Background: a track's front wheel is carried in a sliding fork that sets the track's tension. This is the fork's inboard arm. Datum: the wheel's axis, x forward, z up; y is from the wheel's middle.

- Axle: M20 end through the arm, with a 37 mm washer and a nut outside. The arm's inner face is at y 43.
- Slideway: z −12 to 48, side wall at y 53.3. Its guide is at x −156 to −146 with the fork in its starting position.
- Travel: 25 forward, 50 back, always guided.
- A crosspiece 12 thick meets the inner face at x −150 to −138, z −10 to 46.
- The track passes round the axis at a radius of 132.
- Loads: 4.7 kN rearward; 1.7 kN up over a stump.
- Mud; 300 a year.

Everything here acts in the plane of a flat plate, so the arm is laser-cut from S235 and welded to the crosspiece. At 10 mm thick it leaves 0.3 beside the slideway's wall; at 59.4 deep it leaves 0.3 above and below.

It reaches back to x −186. With the fork 25 forward, its tail still stands 5 mm behind the guide.

That position is also the worst for bending. The stump's 1.7 kN acts 171 mm ahead of the guide: 290 N m on 5,880 mm³, or 49 MPa. The track's pull acts 18 mm below the arm's middle. Alone it presses the lower edge with 22 MPa, but it bends the arm against the stump's load: together they give 43 MPa at the upper edge, so the stump's 49 MPa alone is the worst.

Round the axle the plate widens to an eye of radius 43 with a 20.5 mm hole, which gives the washer a full seat. Radii of 40 mm ease the eye into the straight part.

The part in OpenSCAD (millimetres):

```openscad
// Inner fork arm, lying flat. Its origin is on the wheel's axis, x forward; its y is the brief's z, and its thickness runs along z from 0.
// The X and Z constants are places in the whole machine, from which the arm's own sizes are worked out.

$fn = 180;

IDLER_X = 1098;
IDLER_Z = 166;
TENSION_Z = 184;
AXLE_THREAD = 20;
ARM_T = 10;
ARM_EYE_R = 43;
ARM_NECK_X = 1012;
ARM_X0 = 912;  // the arm's rear end
GUIDE_PLAY = 0.3;  // beside, above and below the arm; its guide is welded in against the fork, on shims
GUIDE_TUBE = [60, 60, 4];
ARM_H = GUIDE_TUBE[1] - 2 * GUIDE_PLAY;
BEND_R = 40;  // at the brow and the neck

function unit(v) = v / norm(v);
function polar(r, a) = r * [cos(a), sin(a)];

// The angle at which a line from a point touches a circle about the origin; way picks one of the two.
function tangent(r, point, way) =
    atan2(point[1], point[0]) + way * acos(r / norm(point));

function arc(centre, r, start, sweep) =
    let (n = ceil(abs(sweep) / 360 * $fn))
    [for (i = [0:n]) centre + polar(r, start + sweep * i / n)];

// The corner p between its neighbours a and b, rounded to r.
function rounded(a, p, b, r) =
    let (
        u = unit(a - p),
        v = unit(b - p),
        half = acos(u * v) / 2,
        centre = p + unit(u + v) * r / sin(half),
        start = p + u * r / tan(half) - centre,
        way = sign(cross(p - a, b - p))
    )
    arc(centre, r, atan2(start[1], start[0]), way * (180 - 2 * half));

module fork_arm(hole) {
    top = TENSION_Z - IDLER_Z + ARM_H / 2;
    low = TENSION_Z - IDLER_Z - ARM_H / 2;
    tail = ARM_X0 - IDLER_X;
    neck = ARM_NECK_X - IDLER_X;
    brow = -ARM_EYE_R * 0.8;
    upper = tangent(ARM_EYE_R, [brow, top], -1);
    lower = tangent(ARM_EYE_R, [neck, low], 1);

    linear_extrude(ARM_T)
        difference() {
            polygon(concat(
                rounded(polar(ARM_EYE_R, upper), [brow, top], [tail, top], BEND_R),
                [[tail, top], [tail, low]],
                rounded([tail, low], [neck, low], polar(ARM_EYE_R, lower), BEND_R),
                arc([0, 0], ARM_EYE_R, lower, upper - lower)
            ));
            circle(d = hole);
        }
}

module inner_arm() {
    fork_arm(AXLE_THREAD + 0.5);
}

inner_arm();
```
